- Lower part of a quadcopter's plug-in battery case; V-0 is required.
- Datum: z 0 on the craft's seam, x 0 in the middle, tail +y.
- Bay: x ±11.75, runners at z −12.2, roof at 2.35, end stop at y −10.35, tail face at y 39. The user needs a grip beyond it.
- Floor slots: x ±6, 2.2 wide, from y 32.65 to the tail; belly at z −13.5.
- Upside down, the case must stop before its nose passes y −5.8; a roof sill ends at y 38.9.
- Cell: 20 × 35 × 10, from y −1.4; may swell to 11.
- Boards, 20.2 × 11.7 × 1, stand across at y −5 and 39.
- Nose connector: 12.6 wide, z −3.5 to 0.7.
- USB-C socket: 8.94 × 3.26, y 40 to 45, z −6.6; plugs push with 20 N. The tail board's charge light shows through the same window.
- Lid lands at z 0.9; its latch, 12 wide, dips to z −1.6 at the tail.
- 100,000 a year.

PC-ABS V0, in a grade rated V-0 at 1.1 mm, meets the flame rating and takes knocks. The tub is 23 mm wide at its rim, at least 0.25 mm clear of the bay on each side, and ends at y 45, so 6 mm stands out as a grip, with ridges underneath.

Walls and floor are 1.1 mm. That leaves 12 mm of height inside: the cell, its 1 mm of swelling and 1 mm for padding. Ribs form slots for both boards, and a cross wall, as high as the cell, separates it from the tail. A rib from that wall backs the USB socket's board, so a plug's push doesn't bend it.

Two keys, 1.1 mm wide and 1.2 mm deep, start at y 33.5 and run in the floor slots. Upside down they meet the sill 38.9 − 33.5 = 5.4 mm short of home. The nose then stands at y −4.6, 1.2 mm before the limit.

The windows for connector, USB socket and latch are notches open to the rim, so the mould needs no slide.

CAD program (CadQuery, mm):

```python
"""Battery tub."""

import math
import cadquery as cq

SIDES = (1, -1)
DRAFT, FINE_DRAFT = 1, 0.6
WALL = 1.1
TAIL_Y = 39
CELL_L = 35
CELL_T = 10
CELL_Y = -1.4
PACK_W, PACK_FRONT, PACK_END, PACK_Z, PACK_TOP = 23, -10, TAIL_Y + 6, -12.2, 2
KEYS_W, KEYS_H, KEYS_X, KEYS_Y = 1.1, 1.2, 6, 33.5  # two keys under it: upside down, they meet the roof's sill before its nose passes y -5.8
LID_Z, TUB_FLOOR = PACK_TOP - WALL, PACK_Z + WALL
CARD_T, CARD_Y = 1, PACK_FRONT + 5  # the battery's board
LATCH_W = 12
LATCH_T = 1.7
LATCH_ROOT = 26.5
LATCH_SWING = 5.8
LATCH_STOP_Z = PACK_TOP - LATCH_T - (PACK_END - LATCH_ROOT) * math.tan(math.radians(LATCH_SWING)) - 0.05
GRIP_Y, GRIP_H = (PACK_END - 3.4, PACK_END - 1), 0.7  # ridges for thumb and finger
HEADER_W = 12.6
RECEPTACLE_Z = (-3.5, 0.7)
USB_W = 8.94
USB_H = 3.26
USB_L = 5
USB_Z = -6.6
CHARGER_Y = PACK_END - USB_L - CARD_T  # the charger's board stands in the grip, with its heat away from the cell


def both(x, y):
    return [(side * x, y) for side in SIDES]


def wall(sketch, z0, z1, draft=DRAFT):
    """A drafted extrusion: the sketch lies at z0 and narrows toward z1."""
    return cq.Workplane("XY", origin=(0, 0, z0)).placeSketch(sketch).extrude(z1 - z0, taper=draft)


def patch(x0, x1, y0, y1, radius=0, pair=False):
    """A rectangle between its edges; with pair, also its mirror image."""
    centres = both((x0 + x1) / 2, (y0 + y1) / 2)[:1 + pair]
    sketch = cq.Sketch().push(centres).rect(x1 - x0, y1 - y0).reset()
    return sketch.vertices().fillet(radius).reset() if radius else sketch


def tub_notches():
    """Open to the rim: the window for the receptacle, the one for the USB socket and the charge light, and the room under the latch."""
    receptacle = wall(patch(-HEADER_W / 2 - 0.3, HEADER_W / 2 + 0.3, PACK_FRONT - 1, PACK_FRONT + WALL + 0.4), LID_Z + 1, RECEPTACLE_Z[0] - 0.2)
    usb = wall(patch(-USB_W / 2 - 0.4, USB_W / 2 + 0.4, PACK_END - WALL - 0.45, PACK_END + 0.9), LID_Z + 1, USB_Z - USB_H / 2 - 0.2)
    latch = wall(patch(-LATCH_W / 2 - 0.4, LATCH_W / 2 + 0.4, PACK_END - WALL - 0.4, PACK_END + 1), LID_Z + 1, LATCH_STOP_Z)
    return receptacle.union(usb).union(latch)


half, behind = PACK_W / 2, CELL_Y + CELL_L + 0.1
tub = (
    wall(patch(-half, half, PACK_FRONT, PACK_END, 1.2), LID_Z, PACK_Z, FINE_DRAFT)
    .faces("<Z").edges().chamfer(0.4)
    .cut(wall(patch(WALL - half, half - WALL, PACK_FRONT + WALL, PACK_END - WALL, 0.3), LID_Z, TUB_FLOOR, FINE_DRAFT))
)
for y in (CARD_Y - 1.3, CARD_Y + CARD_T, CHARGER_Y - 1.2, CHARGER_Y + CARD_T + 0.1):  # slots for the boards
    tub = tub.union(wall(patch(half - 2.1, half - 0.5, y, y + 1.2, pair=True), TUB_FLOOR, LID_Z - 1.2, FINE_DRAFT))
tub = tub.union(wall(patch(0.5 - half, half - 0.5, behind, behind + 1.2), TUB_FLOOR, TUB_FLOOR + CELL_T, FINE_DRAFT))  # shuts the cell off from the grip
tub = tub.union(wall(patch(-0.6, 0.6, behind + 0.6, CHARGER_Y), TUB_FLOOR, USB_Z + USB_H / 2, FINE_DRAFT))  # backs the USB socket
for y in GRIP_Y:
    tub = tub.union(wall(patch(-LATCH_W / 2 - 2, LATCH_W / 2 + 2, y - 0.7, y + 0.4, 0.4), PACK_Z, PACK_Z - GRIP_H, 5))
tub = tub.union(wall(patch(KEYS_X - KEYS_W / 2, KEYS_X + KEYS_W / 2, KEYS_Y, TAIL_Y, pair=True), PACK_Z, PACK_Z - KEYS_H))
tub = tub.cut(tub_notches())

result = tub
```
